The front bumper of a driverless vehicle slides back 20 mm when it touches something. Two parallel rods carry it; design the rod.

- Each rod runs in two plain PTFE-lined bushes of 10 bore. The outer faces of their flanges are 158 apart.
- At rest, a flat cross tie at the rod's rear end bears on the rear flange. A second tie at the front end stands 36 ahead of the front flange, with a return spring between.
- Both ties are 4 thick, with 5.5 holes on the rods' axes.
- A hit on the bumper's corner, 60 N at 265 from the middle, bends each rod with 8 N m.
- The bushes get no grease, and floors are mopped, so rust on the running surface would make the bumper stick.
- The rear tie goes on last, from behind.

Yearly need: 400.

Two things matter here: a smooth surface that stays smooth without grease, and ends that hold the ties. I use stainless 303 bar, which resists damp and cuts well. It is faced and tapped at both ends, then ground centreless.

The rod is 9.94 mm in diameter, 0.06 under the bushes' bore, so it slides freely when a corner hit tilts it. At 8 N m the bending stress is highest at the tapped front end, 8,000 / 90 = 89 MPa, well inside what 303 bears.

Its length is 158 + 36 = 194 mm, from tie to tie. Each end has an M5 thread 12 deep in a hole drilled to 15. There is no head or shoulder, so the rod passes through both bushes from the front and the rear tie is screwed on afterwards. Half-millimetre chamfers keep the ends from scraping the PTFE.

The part in build123d (millimetres):

```python
"""Plunger. A ground rod between the bumper's two ties."""

from build123d import *

BUMPER_T = 2
BUMPER_X = 434
PLUNGER_D = 10
PLUNGER_TAP = 12
PLUNGER_PLAY = 0.06
GUIDE_XS = (245, 381)
GUIDE = (20, 136, 22)
GLIDE = (12, 12, 18, 1)
GUIDE_BACK, GUIDE_FRONT = (x + end * (GUIDE[0] / 2 + GLIDE[3]) for x, end in zip(GUIDE_XS, (-1, 1)))
TIE = (132, 19, 4)
PLUNGER_FRONT = BUMPER_X - BUMPER_T - TIE[2]
PLUNGER_L = PLUNGER_FRONT - GUIDE_BACK
LEAD_IN = 0.5  # chamfer round each end of the rod
PITCH = {3: 0.5, 4: 0.7, 5: 0.8, 6: 1, 8: 1.25, 10: 1.5, 22: 1.5}
UP = (Align.CENTER, Align.CENTER, Align.MIN)

with BuildPart() as plunger:
    Cylinder((PLUNGER_D - PLUNGER_PLAY) / 2, PLUNGER_L, align=UP)
    chamfer(plunger.edges().filter_by(GeomType.CIRCLE), LEAD_IN)
    with Locations(Rot(180, 0, 0), Pos(0, 0, PLUNGER_L)):
        Hole(5 / 2, PLUNGER_TAP)
        Hole((5 - PITCH[5]) / 2, PLUNGER_TAP + 3)

result = plunger.part
```
